This piece carries a 21 kg servo motor and its front bearing. Distances run rearward from the flange face. The machine offers a 130 mm pilot bore and four M10 holes on a 165 mm circle at 45°, tightened from behind. The bearing, 62 x 16 mm, starts at 12 mm and takes 600 N sideways; a circlip on the shaft, 39 mm across, lies against its front, and a 28 mm shaft passes ahead. A retainer behind it takes three M5 screws from the front on a 77 mm circle, one on top, and a 4 mm pin at the bottom. The stator starts at 63 mm: a 120 mm recess 3.1 mm deep, a 4 mm dowel at (-26, 59) from the axis, seen from the stator, and an octagon 135 mm across flats, 152 mm across chamfers. Four M8 tie bolts on a 136 mm circle at 45° end in nuts here. The winding, 109 mm across and 112 mm next to the stator, starts at 37 mm. Coolant splashes; 2,000 a year.

The bracket needs thick seats and thin walls in one piece, and strength round the bolts. Gravity die casting in A356 gives that and can be solution-treated and aged afterwards; the pores of a pressure casting would blister in that heat.

The flange is 144 mm square and 12 mm thick under the M10 heads. Four pockets behind it take those heads and the tie nuts, which bear on 4 mm lugs. The bearing hub is 74 mm across, so 6 mm of wall surrounds the ring, and six ribs tie it to the outer wall. Cores draw at 2°.

Spigot and bearing seat are turned in one chucking, so bearing and stator share an axis; pilot and flange face are then turned on that seat. The shaft leaves through a 0.2 mm gap with three grease grooves, which has nothing to wear. The retainer's screws sit in three sunk pockets. Four M6 threads on a 112 mm circle are blanked off.

CAD program (build123d, mm):

```python
"""Front bracket."""

import functools
import math
from build123d import *

BODY_FLATS = 135
BODY_CORNERS = 152  # across the chamfers
BODY_EDGE = 2
FRONT_LENGTH = 63
CLEARANCE = {3: 3.4, 4: 4.5, 5: 5.5, 6: 6.6, 8: 9}
COUNTERBORE = {6: 11, 8: 13.5}
LEAD_IN = 0.5
STOCK = 1.5  # on gravity castings
SKIM = 0.5  # least stock on the lugs, under the tie nuts
CORE_DRAFT = 2
FACE_DRAFT = 3
CAST_FILLET = 2
FLANGE = 144
FLANGE_DIAGONAL = 191
FLANGE_BLEND = 10
FLANGE_THICK = 12  # at the bolts' seats
SEAT_SUNK = 1
BOLT_CIRCLE = 165
BOLT_HOLE = 10.5
PILOT = 130
PILOT_BORE = 125
PILOT_HIGH = 3
RECESS_FLOOR = 2
HUB = 65
HUB_PROUD = 2
PAD_WIDE = 24
PAD_INSIDE = 93
PAD_CIRCLE = 112
PAD_SEAT = 4
PAD_THREAD = 10
KIDNEY = (67, 91)  # inner and outer diameter
KIDNEY_SPAN = 76
KIDNEY_FLOOR = 6
RETAINER_CIRCLE = 77
RETAINER_ANGLE = 90
POCKET_WALL = 32
POCKET_FLOOR = 121
LUG = 4
SPOT_FACE = 50
SPOT_CIRCLE = 171.2
FRAME_BORE = 114
WINDING_ROOM = (116, 7)  # turned beside the stack: diameter, depth in the front bracket
FRONT_WALL = 12  # station of its inner face and of the front bearing
BEARING_HUB = 74
CLIP_ROOM = 54
CLIP_FLOOR = 7
SHAFT_GAP = 0.2
LABYRINTH = (3, 1.5, 2.5, 31.5)  # grease grooves round the shaft's neck: count, wide, pitch, diameter
RIB = 4
RIB_TOP = 23
BOSS = 12
PAD_BOSS_TOP = 22
SPIGOT = 120
SPIGOT_FIT = SPIGOT - 0.02  # H7/h6, finished to gauges; the bolts draw a tight one home
SPIGOT_HIGH = 2.5
TIE_CIRCLE = 136
DOWEL = (4, 8)
DOWEL_AT = (26, 59)
FRONT_DOWEL_AT = (-DOWEL_AT[0], DOWEL_AT[1])  # the stator's two end plates are alike; the front one is turned over, which mirrors its dowel
DOWEL_DEEP = 5.5
FRONT_BEARING = (30, 62, 16)
RETAINER_PILOT = (FRONT_BEARING[1] + 0.05, 2)  # over the outer ring
FRONT_SHOULDER = FRONT_WALL + FRONT_BEARING[2]
RETAINER_AT = FRONT_SHOULDER - RETAINER_PILOT[1]
HUB_END = RETAINER_AT - 0.3  # the retainer stands off the hub, so it clamps the outer ring
GUIDE_HOLE = (4.2, 18.5, 6)  # diameter, depth, lead-in
GUIDE_ANGLE = RETAINER_ANGLE + 180
SHAFT_NECK = 28


def slope(degrees):
    return math.tan(math.radians(degrees))


def polar(radius, degrees):
    return radius * math.cos(math.radians(degrees)), radius * math.sin(math.radians(degrees))


def on_circle(diameter, count, first=45):
    return [polar(diameter / 2, first + 360 * k / count) for k in range(count)]


def polygon(points, plane=Plane.XY):
    """A face through points (u, v) or (u, v, corner radius)."""
    with BuildSketch(plane) as face:
        Polygon(*[p[:2] for p in points], align=None)
        for u, v, radius in (p for p in points if len(p) > 2):
            fillet(face.vertices().sort_by_distance((u, v, 0))[0], radius)
    return face.sketch


def half_section(points):
    """The face that a round piece is revolved from, through points (diameter, z) or (diameter, z, corner radius)."""
    return polygon([(p[0] / 2, *p[1:]) for p in points], Plane.XZ)


def body_corners(inset=0):
    flat = BODY_FLATS / 2 - inset
    half = (BODY_CORNERS / 2 - inset) * math.sqrt(2) - flat
    return [(flat, half), (half, flat), (-half, flat), (-flat, half), (-flat, -half), (-half, -flat), (half, -flat), (flat, -half)]


def body_outline(z=0, inset=0):
    with BuildSketch(Plane.XY.offset(z)) as outline:
        Polygon(*body_corners(inset), align=None)
        fillet(outline.vertices(), BODY_EDGE)
    return outline.sketch


def holes(places, diameter, start, end, plane=Plane.XY):
    """Drilled or tapped holes from z = start to z = end."""
    with BuildPart() as drills:
        with BuildSketch(plane.offset(min(start, end))):
            with Locations(*places):
                Circle(diameter / 2)
        extrude(amount=abs(end - start))
    return drills.part


PITCH = {3: 0.5, 4: 0.7, 5: 0.8, 6: 1, 8: 1.25}


def tap_drill(thread):
    return math.ceil(round(10 * (thread - PITCH[thread]), 3)) / 10


def drilled_depth(thread, depth):
    return depth + 2 * PITCH[thread]


def tapped(places, thread, start, depth, plane=Plane.XY):
    """Blind tapped holes from z = start; a negative depth runs toward -z."""
    way = math.copysign(1, depth)
    floor = start + way * drilled_depth(thread, abs(depth))
    return holes(places, thread, start, start + depth, plane) + holes(places, tap_drill(thread), start, floor, plane)


def spigot_stock(z, way):
    """What a spigot's casting has round the frame's bore."""
    outside = SPIGOT + 2 * STOCK
    return half_section([(0, z), (outside + 1, z), (outside, z + way * (SPIGOT_HIGH + STOCK)), (0, z + way * (SPIGOT_HIGH + STOCK))])


def spigot_cut(z, way):
    """What the lathe takes to leave a spigot on the face at z."""
    top, fit = z + way * SPIGOT_HIGH, SPIGOT_FIT
    return half_section([(2 * BODY_FLATS, z), (fit, z), (fit, top - way * LEAD_IN), (fit - 2 * LEAD_IN, top), (0, top), (0, top + way * 5), (2 * BODY_FLATS, top + way * 5)])


GUIDE_AT = polar(RETAINER_CIRCLE / 2, GUIDE_ANGLE)
GROOVES_AT = [CLIP_FLOOR - LABYRINTH[2] * (k + 1) for k in range(LABYRINTH[0])]
WINDING_RELIEF = [(WINDING_ROOM[0], FRONT_LENGTH + SPIGOT_HIGH + 0.5), (WINDING_ROOM[0], FRONT_LENGTH - WINDING_ROOM[1]), (WINDING_ROOM[0] - 4, FRONT_LENGTH - WINDING_ROOM[1] - 2)]


def flange_outline(z=0):
    with BuildSketch(Plane.XY.offset(z)) as flange:
        Rectangle(FLANGE, FLANGE)
        Circle(FLANGE_DIAGONAL / 2, mode=Mode.INTERSECT)
        fillet(flange.vertices(), FLANGE_BLEND)
    return flange.sketch


@functools.cache
def front_bracket_casting():
    back, lug, rim = FLANGE_THICK + SEAT_SUNK, FRONT_LENGTH - LUG - SKIM, FLANGE_DIAGONAL + 2
    hub_end = HUB_END + STOCK
    with BuildPart() as casting:
        extrude(flange_outline(-STOCK), amount=2 * FLANGE_THICK)
        revolve(half_section([(0, -STOCK), (rim, -STOCK), (rim, back), (0, back + rim / 2 * slope(CORE_DRAFT))]), Axis.Z, mode=Mode.INTERSECT)
        with BuildSketch(Plane.XY.offset(FLANGE_THICK)) as neck:  # the body between its four pockets
            Rectangle(BODY_FLATS, 2 * POCKET_WALL)
            Rectangle(2 * POCKET_WALL, BODY_FLATS)
            Circle(POCKET_FLOOR / 2)
            fillet(neck.vertices(), BODY_EDGE - 0.5)
        extrude(amount=FRONT_LENGTH - FLANGE_THICK)
        with BuildPart(mode=Mode.ADD):  # lugs for the tie bolts
            extrude(body_outline(FRONT_LENGTH + STOCK), amount=-3 * LUG)
            revolve(half_section([(0, 0), (BODY_CORNERS + 20, 0), (BODY_CORNERS + 20, lug), (0, lug - (BODY_CORNERS / 2 + 10) * slope(CORE_DRAFT))]), Axis.Z, mode=Mode.SUBTRACT)
        revolve(spigot_stock(FRONT_LENGTH, 1), Axis.Z)
        revolve(half_section([(0, 0), (PILOT + 2 * STOCK + 1, 0), (PILOT + 2 * STOCK, -PILOT_HIGH - STOCK), (0, -PILOT_HIGH - STOCK)]), Axis.Z)

        # recess inside the pilot, with its hub, four pads and three screw pockets
        lean = 2 * slope(FACE_DRAFT)
        revolve(half_section([(0, -10), (PILOT_BORE + 7 * lean, -10), (PILOT_BORE - (PILOT_HIGH + RECESS_FLOOR) * lean, RECESS_FLOOR, CAST_FILLET),
                              (HUB + (HUB_PROUD + RECESS_FLOOR) * lean, RECESS_FLOOR), (HUB, -HUB_PROUD, 0.8), (0, -HUB_PROUD)]), Axis.Z, mode=Mode.SUBTRACT)
        with BuildSketch(Plane.XY.offset(RECESS_FLOOR)) as pads:
            Rectangle(PILOT + 10, PAD_WIDE, rotation=45)
            Rectangle(PILOT + 10, PAD_WIDE, rotation=-45)
            Circle(PILOT / 2 - 1, mode=Mode.INTERSECT)
            Circle(PAD_INSIDE / 2, mode=Mode.SUBTRACT)
            fillet(pads.vertices().filter_by(lambda v: math.hypot(v.X, v.Y) < PAD_CIRCLE / 2), CAST_FILLET)
        extrude(amount=-RECESS_FLOOR - HUB_PROUD, taper=FACE_DRAFT)
        with BuildSketch(Plane.XY.offset(RECESS_FLOOR)) as kidneys:
            with PolarLocations(0, 3, RETAINER_ANGLE):
                Polygon((0, 0), polar(PILOT, -KIDNEY_SPAN / 2), polar(PILOT, KIDNEY_SPAN / 2), align=None)
            Circle(KIDNEY[1] / 2, mode=Mode.INTERSECT)
            Circle(KIDNEY[0] / 2, mode=Mode.SUBTRACT)
            fillet(kidneys.vertices(), 2 * CAST_FILLET)
        extrude(amount=KIDNEY_FLOOR - RECESS_FLOOR, taper=FACE_DRAFT, mode=Mode.SUBTRACT)

        # room for the end turns, bearing hub, ribs and bosses
        lean, top = 2 * slope(CORE_DRAFT), FRONT_LENGTH + 10
        seat, room, neck_hole = FRONT_BEARING[1] - 2 * STOCK, CLIP_ROOM - 2 * STOCK, SHAFT_NECK - 2 * STOCK
        revolve(half_section([(0, top), (FRAME_BORE + 10 * lean, top), (FRAME_BORE - (FRONT_LENGTH - FRONT_WALL) * lean, FRONT_WALL, CAST_FILLET),
                              (BEARING_HUB + 2, FRONT_WALL, CAST_FILLET), (BEARING_HUB, hub_end), (seat, hub_end), (seat - 1.2, FRONT_WALL + STOCK, 1),
                              (room, FRONT_WALL + STOCK), (room - 0.6, CLIP_FLOOR + STOCK, 1), (neck_hole, CLIP_FLOOR + STOCK), (neck_hole - 1, -PILOT_HIGH), (0, -PILOT_HIGH)]),
                Axis.Z, mode=Mode.SUBTRACT)
        with BuildSketch(Plane.XY.offset(FRONT_WALL)):
            with Locations(*on_circle(RETAINER_CIRCLE, 3, RETAINER_ANGLE), GUIDE_AT):
                Circle(BOSS / 2)
        extrude(amount=hub_end - FRONT_WALL, taper=CORE_DRAFT)
        with BuildSketch(Plane.XY.offset(FRONT_WALL)):
            with PolarLocations((BEARING_HUB + FRAME_BORE) / 4, 6, RETAINER_ANGLE):
                Rectangle((FRAME_BORE - BEARING_HUB) / 2 + 2, RIB + 1)
        extrude(amount=RIB_TOP - FRONT_WALL, taper=CORE_DRAFT)
        with BuildSketch(Plane.XY.offset(FRONT_WALL)):
            with Locations(*on_circle(PAD_CIRCLE, 4)):
                Circle(BOSS / 2)
            Circle(POCKET_FLOOR / 2 - 1, mode=Mode.INTERSECT)
        extrude(amount=PAD_BOSS_TOP - FRONT_WALL, taper=CORE_DRAFT)
    return casting.part


seat, neck = FRONT_BEARING[1], SHAFT_NECK + 2 * SHAFT_GAP
with BuildPart() as bracket:
    add(front_bracket_casting())
    revolve(half_section([(2 * FLANGE, 0), (PILOT, 0), (PILOT, LEAD_IN - PILOT_HIGH), (PILOT - 2 * LEAD_IN, -PILOT_HIGH), (0, -PILOT_HIGH), (0, -10), (2 * FLANGE, -10)]), Axis.Z, mode=Mode.SUBTRACT)
    revolve(spigot_cut(FRONT_LENGTH, 1), Axis.Z, mode=Mode.SUBTRACT)
    revolve(half_section([(0, -PILOT_HIGH), (neck, -PILOT_HIGH), (neck, CLIP_FLOOR), (CLIP_ROOM, CLIP_FLOOR), (CLIP_ROOM, FRONT_WALL), (seat, FRONT_WALL),
                          (seat, HUB_END - LEAD_IN), (seat + 2 * LEAD_IN, HUB_END), (PAD_INSIDE, HUB_END), (PAD_INSIDE, HUB_END + 5), (0, HUB_END + 5)]), Axis.Z, mode=Mode.SUBTRACT)
    revolve(half_section([(0, WINDING_RELIEF[0][1]), *WINDING_RELIEF, (0, WINDING_RELIEF[-1][1])]), Axis.Z, mode=Mode.SUBTRACT)
    for z in GROOVES_AT:
        add(holes([(0, 0)], LABYRINTH[3], z, z + LABYRINTH[1]), mode=Mode.SUBTRACT)
    with Locations((*GUIDE_AT, HUB_END)):
        CounterSinkHole(GUIDE_HOLE[0] / 2, GUIDE_HOLE[2] / 2, GUIDE_HOLE[1], 90)
    add(holes(on_circle(SPOT_CIRCLE, 4), SPOT_FACE, FLANGE_THICK, FRONT_LENGTH - LUG), mode=Mode.SUBTRACT)  # seats for the mounting bolts and tie nuts
    add(holes(on_circle(BOLT_CIRCLE, 4), BOLT_HOLE, 0, FLANGE_THICK), mode=Mode.SUBTRACT)
    add(holes(on_circle(TIE_CIRCLE, 4), CLEARANCE[8], FRONT_LENGTH - LUG, FRONT_LENGTH), mode=Mode.SUBTRACT)
    add(holes(on_circle(RETAINER_CIRCLE, 3, RETAINER_ANGLE), CLEARANCE[5], KIDNEY_FLOOR, HUB_END), mode=Mode.SUBTRACT)
    add(holes(on_circle(PAD_CIRCLE, 4), COUNTERBORE[6], -HUB_PROUD, PAD_SEAT), mode=Mode.SUBTRACT)
    add(tapped(on_circle(PAD_CIRCLE, 4), 6, PAD_SEAT, PAD_THREAD), mode=Mode.SUBTRACT)  # blanked off
    add(holes([FRONT_DOWEL_AT], DOWEL[0], FRONT_LENGTH, FRONT_LENGTH - DOWEL_DEEP), mode=Mode.SUBTRACT)

result = bracket.part
```
